- Joins a robot's elbow to its forearm and holds two wrist drives. It rides 870 mm from the shoulder, so mass counts.
- Datum: elbow axis = z; x along the forearm, y up.
- Elbow reducer: face z 98, spigot 190 and 40 long, twelve M10 on 214. Motor from the other side: face z 25, spigot 110, four M8 on 145.
- Forearm: face x 335, centred y 210, spigot 110, eight M10 on 134; 6 mm dowel at z 0, y 143, midway between two screws.
- Wrist-motor plate: face x 95, 214 (z) x 178 (y) about y 210; from there, M8 at z ±66, y ±70 and at z 0, y −72, M8 for the hood at z ±24, y 72, and 6 mm pins at z ±33, y −72. Gears behind it need 168 x 120, to x 130; their pinions' screws, at z ±54, need 24 across, to x 137.
- Two bearings, 68 outside and 12 wide, from x 130.
- Harness brackets at z 108: M6 at x 120/160, y 160/264; M8 at (220, 154), (246, 181). At z −108: M6 at (120, 170), (120, 250), (184, 210).
- Buffers at z 80 on the lower arm's post, 144 from the axis, stop it 81.5° folded, 116.5° open, both counted from square to the lower arm.
- Peak torque 4,000 N m. Grease, IP54. 800 yearly.

Every kilogram here costs the shoulder 8.5 N m, so the housing is A356, sand-cast and aged to T6. It splits into a drum round the elbow axis and a case round the forearm's axis, tied by a web with a pocket in it.

The mould parts along the middle plane. Two cores form the gear room and the hollow towards the forearm. The gear room's walls are 26 above and below, which gives the motor plate's M8 screws solid metal, and 19 at the sides.

Between reducer and motor the drum keeps a wall of 31. The motor's blind holes stop about 10 short of the grease.

The forearm's M10 screws engage 19 mm, nearly two diameters, as threads in aluminium need. Two drafted lugs on the drum meet the buffers. Flats 151 apart near the forearm face let a vise grip the casting. Bores and faces are milled from four sides.

The model, in CadQuery:

```python
"""Elbow housing."""

import math
import cadquery as cq

ELBOW_RISE = 210
ELBOW_RANGE = (-115, 80)
PITCH = {6: 1, 8: 1.25, 10: 1.5}
TAP_DRILL = {6: 5, 8: 6.8, 10: 8.5}
PRESS = 0.02
SLIDE = 0.01
DIAMOND_L = {6: 10, 8: 12, 10: 12}


def polar(r, angle):
    return r * math.cos(math.radians(angle)), r * math.sin(math.radians(angle))


def circle_of(pcd, count, first=0.0):
    return [polar(pcd / 2, first + 360 * k / count) for k in range(count)]


def corners(x, y):
    return [(x, y), (-x, y), (-x, -y), (x, -y)]


def up(z, x=0.0, y=0.0):
    return cq.Plane((x, y, z), (1, 0, 0), (0, 0, 1))


def down(z, x=0.0, y=0.0):
    return cq.Plane((x, y, z), (1, 0, 0), (0, 0, -1))


def ahead(x, y=0.0, z=0.0):
    return cq.Plane((x, y, z), (0, 0, 1), (1, 0, 0))


def astern(x, y=0.0, z=0.0):
    return cq.Plane((x, y, z), (0, 0, 1), (-1, 0, 0))


MOTOR_FLANGE_T, MOTOR_PCD, MOTOR_SCREW, MOTOR_PILOT = 12, 145, 8, 110
REDUCER_BODY, REDUCER_FLANGE = 190, 57
STOP_DRAFT = 4
SHEET_T = 3.04
HEAVY_T = 4.76
WASHER_10 = 2

ELBOW_SEAT = 155
POST = (44, 56, 10)
POST_Z = (176, 66)
POST_PAD_Z = 80
STOP_PAD_H = 9
OVERRUN = 1.5
POST_HALF = POST[1] / 2 - (POST_Z[0] - POST_PAD_Z) * math.tan(math.radians(STOP_DRAFT))
DRUM_FACE, DRUM_FLOOR, CASE_BACK, CASE_FRONT = ELBOW_SEAT - REDUCER_FLANGE, 25, 95, 335
DRUM = [(0, -34), (119, -34, 8), (122, 0), (119, DRUM_FACE), (0, DRUM_FACE)]
DRUM_POCKET = [(0, -40), (101, -40), (97, DRUM_FLOOR, 4), (0, DRUM_FLOOR)]
WEB = [(10, 30, 20), (40, 98, 20), (100, 98, 6), (100, 196, 20), (272, 196, 20), (232, 132, 60), (76, -50, 20)]
WEB_FACES = (-30, 78)
WEB_POCKET, WEB_FLOOR = [(116, 56, 6), (116, 118, 6), (194, 118, 6), (134, 50, 6)], 50
LUG_FACE = POST_HALF + STOP_PAD_H / math.cos(math.radians(STOP_DRAFT)) - POST_PAD_Z * math.tan(math.radians(STOP_DRAFT))  # at the parting, off the post's middle
ELBOW_LUG, ELBOW_LUG_Z = [(96, LUG_FACE), (164, LUG_FACE, 8), (164, 58, 10), (80, 80)], (-24, 94)
CASE_ROWS = [(CASE_BACK, 86, 103, 5), (150, 86, 102, 5), (225, 81, 88, 3.2), (285, 77, 77, 2.2), (CASE_FRONT, 78, 78, 2)]
CASE_ROOM, CASE_WALL_X = (168, 120, 30), 130
CASE_HOLLOW = [(0, 166), (62, 166, 10), (62, 235), (50, 285), (50, CASE_FRONT), (0, CASE_FRONT)]
MOTOR_PLATE_T = 14
WRIST_MOTOR_OFF = 1.5 * (24 + 48) / 2
MOTOR_PLATE_AT = astern(CASE_BACK, ELBOW_RISE)
MOTOR_PLATE_DOWELS = [(33, -72), (-33, -72)]
ROOT_SEAT_X = 404
FOREARM_AT = ahead(CASE_FRONT, ELBOW_RISE)
FOREARM_DOWEL = [(0, 67)]
FOREARM_PILOT = 110
NOSE_BORE = 68
SIDE_BOSS_Z, NECK_FLATS = 108, (292, 151)  # the flats that the vise grips: from, across
GUIDE_AT = up(SIDE_BOSS_Z)
GUIDE_POINTS = [(x, y) for y in (160, 264) for x in (120, 160)]
OUTRIGGER_AT = cq.Plane((262, 134, SIDE_BOSS_Z), (*polar(1, 45), 0), (0, 0, 1))
OUTRIGGER_POINTS = [(-16, 44), (22, 44)]
USER_BRACKET_AT = down(-SIDE_BOSS_Z, 128, ELBOW_RISE)
USER_BRACKET_POINTS = [(-8, 40), (-8, -40), (56, 0)]
END_WASHER = (6.4, 24, 2)


def section(x, y, z, n, slope):
    """The outline across X at x: y and z are its half width and half height. n: 2 an ellipse, 3 full, 6 nearly square. Both halves lean in from the middle by slope, the draft."""
    edges = []
    for high in (z, -z):
        lean = min(slope * z, 0.6 * y)
        fine = []
        for k in range(401):
            t = k * math.pi / 400
            rise = abs(math.sin(t)) ** (2 / n) if 0 < k < 400 else 0
            across = math.copysign(abs(math.cos(t)) ** (2 / n), math.cos(t))
            fine.append(cq.Vector(x, (y - lean * rise) * across, high * rise))
        run = [0.0]
        for a, b in zip(fine, fine[1:]):
            run.append(run[-1] + (b - a).Length)
        points = [fine[0]]
        for k in range(1, 12):
            s = run[-1] * k / 12
            i = sum(r <= s for r in run) - 1
            points.append(fine[i] + (fine[i + 1] - fine[i]) * ((s - run[i]) / (run[i + 1] - run[i])))
        points.append(fine[-1])
        ways = [cq.Vector(0, -lean, way * high).normalized() * (run[-1] / 12) for way in (1, -1)]
        edges.append(cq.Edge.makeSpline(points, ways, parameters=list(range(13)), scale=False))
    return cq.Wire.assembleEdges(edges)


def even(rows):
    """Rows at even steps, on curves that pass through the given ones and never overshoot them: a loft through uneven sections bulges."""
    steps = [math.hypot(b[0] - a[0], max(abs(b[1] - a[1]), abs(b[2] - a[2]))) for a, b in zip(rows, rows[1:])]
    rates = [[(v - u) / h for u, v in zip(a, b)] for a, b, h in zip(rows, rows[1:], steps)]
    slopes = [rates[0], *([2 * p * q / (p + q) if p * q > 0 else 0 for p, q in zip(a, b)] for a, b in zip(rates, rates[1:])), rates[-1]]
    out, count = [], min(max(round(sum(steps) / 15), 20), 40)
    for i in range(count):
        s, k = i * sum(steps) / (count - 1), 0
        while k < len(steps) - 1 and s > steps[k]:
            s, k = s - steps[k], k + 1
        t, h = s / steps[k], steps[k]
        out.append([
            (1 + 2 * t) * (1 - t) ** 2 * a + t * (1 - t) ** 2 * h * p + t * t * (3 - 2 * t) * b + t * t * (t - 1) * h * q
            for a, b, p, q in zip(rows[k], rows[k + 1], slopes[k], slopes[k + 1])
        ])
    return out


def body(rows, draft=1.5):
    """A smooth solid along X through rows (x, y, z, n)."""
    rows = even(rows)
    wires = []
    for k, row in enumerate(rows):
        a, b = rows[max(k - 1, 0)], rows[min(k + 1, len(rows) - 1)]
        steep = min(math.hypot(1, (b[1] - a[1]) / (b[0] - a[0])), 4)
        wires.append(section(*row, math.tan(math.radians(draft)) * steep))
    return cq.Workplane(obj=cq.Solid.makeLoft(wires))


def sketch(points):
    """A face through points (x, y) or (x, y, corner radius)."""
    outline = cq.Sketch().polygon([p[:2] for p in [*points, points[0]]])
    for x, y, r in (p for p in points if len(p) > 2):
        outline = outline.reset().vertices(cq.selectors.NearestToPointSelector((x, y, 0))).fillet(r)
    return outline.reset()


def spun(profile, plane=cq.Plane.XY(), points=((0, 0),)):
    """The solids that a profile of (radius, height) sweeps about the plane's z, one at each point."""
    solid = cq.Workplane("XZ").placeSketch(sketch(profile)).revolve(360, (0, 0), (0, 1)).val()
    return cq.Workplane(plane).pushPoints(list(points)).eachpoint(lambda at: solid.moved(at), True)


def boss(d, height, plane, points, draft=3):
    """Drafted round bosses, d across at their tops, which lie on the plane."""
    foot = d / 2 + height * math.tan(math.radians(draft))
    return spun([(0, 0), (d / 2, 0), (foot, -height), (0, -height)], plane, points)


def drill(plane, points, d, depth, tap=0, tap_depth=0, through=False):
    r, over = d / 2, 0.5 if through else 0
    point = 0 if through else r / math.tan(math.radians(59))
    mouth = [(tap / 2, over), (tap / 2, -tap_depth), (r, -tap_depth)] if tap else [(r, over)]
    return spun([(0, over), *mouth, (r, -depth - over), (0, -depth - over - point)], plane, points)


def tapped(size, length, grip, plane, points):
    depth = length - grip + 2
    return drill(plane, points, TAP_DRILL[size], math.ceil(depth + 3 * PITCH[size]), size, depth)


def taper_plug_hole(plane, depth):
    return drill(plane, [(0, 0)], 9, depth, 10, 13, through=True)  # M10 x 1


def bore(plane, d, depth, lead=0):
    r = d / 2
    mouth = [(r + lead, 0), (r, -lead)] if lead else [(r, 0)]
    return spun([(0, 0), *mouth, (r, -depth), (0, -depth)], plane)


def tapered(outline, z0, z1, draft, edge=0.0):
    """A prism that narrows from z0 to z1, where its edge is rounded."""
    solid = cq.Workplane("XY", origin=(0, 0, z0)).placeSketch(outline).extrude(z1 - z0, taper=draft)
    return solid.faces(">Z" if z1 > z0 else "<Z").edges().fillet(edge) if edge else solid


def drafted(outline, z0, z1, draft=2.0, edge=0.0):
    """A solid that is widest at the parting and draws both ways from it, its far edges rounded."""
    return tapered(outline, 0, z0, draft, edge).union(tapered(outline, 0, z1, draft, edge))


def elbow_body():
    housing = body(CASE_ROWS).translate((0, ELBOW_RISE, 0))
    housing = housing.union(spun(DRUM))
    housing = housing.union(drafted(sketch(WEB), *WEB_FACES, draft=3, edge=9))
    for way, end in zip((-1, 1), ELBOW_RANGE):
        lug = drafted(sketch([(x, way * y, *r) for x, y, *r in ELBOW_LUG]), *ELBOW_LUG_Z, draft=STOP_DRAFT)
        housing = housing.union(lug.rotate((0, 0, 0), (0, 0, 1), 270 + end + way * OVERRUN))
    for plane, points in (
        (GUIDE_AT, GUIDE_POINTS),
        (OUTRIGGER_AT, OUTRIGGER_POINTS),
        (USER_BRACKET_AT, USER_BRACKET_POINTS),
    ):
        housing = housing.union(boss(20, SIDE_BOSS_Z, plane, points))
    housing = housing.cut(spun(DRUM_POCKET))
    housing = housing.cut(tapered(sketch(WEB_POCKET), WEB_FACES[0] - 1, WEB_FLOOR, 2))
    start, across = NECK_FLATS
    for way in (1, -1):
        flat = (
            cq.Workplane("XZ", origin=(0, ELBOW_RISE + 50, 0))
            .polyline([(start, way * across / 2), (CASE_FRONT + 1, way * across / 2), (CASE_FRONT + 1, way * 90), (start - 30, way * 90)])
            .close()
            .extrude(100)
        )
        housing = housing.cut(flat)
    return housing


def elbow_room():
    height, width, r = CASE_ROOM
    room = (
        cq.Workplane("YZ", origin=(CASE_BACK, ELBOW_RISE, 0))
        .rect(width, height)
        .extrude(CASE_WALL_X - CASE_BACK)
        .edges("|X")
        .fillet(r)
    )
    return room.union(spun(CASE_HOLLOW, ahead(0, ELBOW_RISE)))


ELBOW_SEATS = [
    bore(up(DRUM_FACE), REDUCER_BODY, 42, 1),  # reducer pilot
    bore(down(DRUM_FLOOR), MOTOR_PILOT, 31, 1),  # motor pilot
    bore(astern(CASE_WALL_X, ELBOW_RISE), NOSE_BORE + SLIDE, 24, 1),  # bearing seat
    bore(astern(CASE_WALL_X + 24, ELBOW_RISE), 62, 12),  # shaft passage
    *[bore(astern(CASE_WALL_X, ELBOW_RISE, s * WRIST_MOTOR_OFF), 24, 7) for s in (1, -1)],  # room for a pinion's screw
    bore(FOREARM_AT, FOREARM_PILOT, 7, 1),  # forearm pilot
]
ELBOW_HOLES = [
    # reducer screws, motor screws
    tapped(10, 40, 20, up(DRUM_FACE), circle_of(214, 12, 15)),
    tapped(MOTOR_SCREW, 25, MOTOR_FLANGE_T, down(DRUM_FLOOR), circle_of(MOTOR_PCD, 4, 45)),
    # motor plate screws, hood screws
    tapped(8, 30, MOTOR_PLATE_T, MOTOR_PLATE_AT, corners(66, 70) + [(0, -72)]),
    tapped(8, 35, MOTOR_PLATE_T + HEAVY_T, MOTOR_PLATE_AT, [(24, 72), (-24, 72)]),
    # motor plate dowels, reamed under size, since a diamond pin must not turn
    drill(MOTOR_PLATE_AT, MOTOR_PLATE_DOWELS, 6 - PRESS, DIAMOND_L[6] + 1),
    # forearm screws, forearm dowel
    tapped(10, 90, ROOT_SEAT_X + WASHER_10 - CASE_FRONT, FOREARM_AT, circle_of(134, 8, 22.5)),
    drill(FOREARM_AT, FOREARM_DOWEL, 6, 11),
    # guide screws, outrigger screws, user bracket screws
    tapped(6, 14, HEAVY_T, GUIDE_AT, GUIDE_POINTS),
    tapped(8, 25, 2 * HEAVY_T, OUTRIGGER_AT, OUTRIGGER_POINTS),
    tapped(6, 14, SHEET_T, USER_BRACKET_AT, USER_BRACKET_POINTS),
    # retainer screws: their washers overlap the rear bearings
    tapped(6, 12, END_WASHER[2], astern(CASE_WALL_X, ELBOW_RISE), circle_of(88, 2, 45)),
    # grease ports
    taper_plug_hole(astern(-121, 0, 44), 67),
    *[taper_plug_hole(cq.Plane((119, ELBOW_RISE + 85, z), (1, 0, 0), (0, 1, 0)), 26) for z in (45, -45)],
    # fixture holes
    drill(up(WEB_FACES[1]), [(130, 70), (162, 104)], 9, WEB_FACES[1] - WEB_FLOOR, through=True),
]

housing = elbow_body().cut(elbow_room())
for tool in ELBOW_SEATS + ELBOW_HOLES:
    housing = housing.cut(tool)

result = housing
```
